- Needed: 10,000 a year, for a greased and sealed spindle unit.
- Sits on a 20.01 mm journal and turns with it, passing 3.9 kN of thrust from a ball bearing's inner ring to a thrust bearing's washer.
- Datum: the inner ring's rear face, z = 0. The ring is 26.5 mm outside.
- The thrust washer starts at z = 1.5 nominally. It is 20 × 35 mm, its ball circle is about 27.5 mm, and it needs backing out to at least 29 mm.
- Round the inner ring, the stationary outer ring has a 36 mm bore and also ends at z = 0; balls and cage lie 0.5 mm below that face.
- The gap to fill varies from unit to unit, from 0.05 mm under nominal to 0.25 mm over. End play left after fitting: 0.01 mm at most.

A flat ring does the whole job, so it is blanked and pierced from C45 strip, hardened, and ground on both faces. Grinding produces grades from 1.45 to 1.75 mm, and the fitter picks the one that suits the measured gap. That holds the end play without any adjuster.

The outside is 30 mm. This covers the 29 mm of backing that the washer needs and stays 3 mm a side inside the stationary ring's bore. Thrust spreading at 45° from the 26.5 mm inner ring through 1.5 mm of steel reaches 29.5 mm, beyond the ball circle.

The 20.1 mm bore slips over the journal with 0.09 mm of play, so the ring lies flat between its neighbours. At 4.95 mm, the ring's width is about two and a half times the thickness of 2 mm strip, which is comfortable for blanking.

The part in build123d (millimetres):

```python
"""Spacer."""

from build123d import *

SPACER_ID, SPACER_OD = 20.1, 30
SPACER_W = 1.5  # ground in grades from 0.05 under to 0.25 over, and picked for each gauged stack

with BuildPart() as spacer:
    with BuildSketch():
        Circle(SPACER_OD / 2)
        Circle(SPACER_ID / 2, mode=Mode.SUBTRACT)
    extrude(amount=SPACER_W)

result = spacer.part
```
